At one end of the link that tilts a rock breaker's hammer, two bosses ride on a common 60 mm pin, with a cylinder's eye between them.

- From the link's middle plane, each boss runs from 40 to 134 mm along the pin.
- Two pressed bushes of 75 mm outside sit in it: one 60 long from the outer end, one 23 long from the inner end.
- The link's side bar meets the boss from 70 to 95 mm. It is 25 thick and 80 wide, centred on the pin.
- Both bushes need grease, from a nipple M10 x 1 that stays clear of the bar.
- Load per boss, along the bar: up to 108 kN pushing and 74 pulling.
- Dust, grit and shock.
- 60 a year in all.

Hollow bar of S355, turned, gives the ring directly: 110 outside, 75 inside and 94 long. The wall of 17.5 mm stays round under the load and is thick enough for a nipple thread 10 deep.

The bushes leave 11 mm of the bore free between them. I put the nipple over the middle of that gap, 28.5 from the inner end, with a 9 mm way through the wall. One nipple then feeds both bushes, and neither bush has to be drilled. It points square to the bar. The boss stands 15 mm above the bar's edge there, so a grease gun gets on.

The thread is tapped and the bore finished in line after welding, since the weld to the bar distorts the ring.

CAD program (OpenSCAD, mm):

```openscad
/* Link boss. Its nipple opens between its two bushes.
z = 0 is its inner end, 40 from the link's middle plane, and Z points outward along the pin. */

$fn = 192;

SMALL = 60;
EYE_PLAY = 2;
BUSH_WALL = 7.5;
BUSH_FLANGE = 5;
BUSH_L = 60;
EYE_W = 66;
BOSS_HALF = 134;
GREASE_M = 10;
GREASE_PITCH = 1;
NIPPLE_DEPTH = 10;
LINK_BOSS_D = 110;
LINK_BOSS_IN = EYE_W / 2 + BUSH_FLANGE + EYE_PLAY;
LINK_BUSH_L = 23;
LINK_GREASE_AT = (LINK_BUSH_L + BOSS_HALF - LINK_BOSS_IN - BUSH_L) / 2;
eps = 0.01;

module ring_section(bore, outside, z0, z1, edge) {
    a = bore / 2;
    b = outside / 2;
    polygon([
        [a + edge, z0], [b - edge, z0],
        [b, z0 + edge], [b, z1 - edge],
        [b - edge, z1], [a + edge, z1],
        [a, z1 - edge], [a, z0 + edge]
    ]);
}

module plain_boss(bore, outside, length) {
    rotate_extrude()
        ring_section(bore, outside, 0, length, 1);
}

// A hole down along -z from the origin.
module hole(r, depth) {
    translate([0, 0, -depth])
        cylinder(r = r, h = depth + eps);
}

difference() {
    plain_boss(SMALL + 2 * BUSH_WALL, LINK_BOSS_D, BOSS_HALF - LINK_BOSS_IN);
    translate([0, LINK_BOSS_D / 2, LINK_GREASE_AT])
        rotate([-90, 0, 0]) {
            hole(GREASE_M / 2, NIPPLE_DEPTH);
            hole((GREASE_M - GREASE_PITCH) / 2, LINK_BOSS_D / 2);
        }
}
```
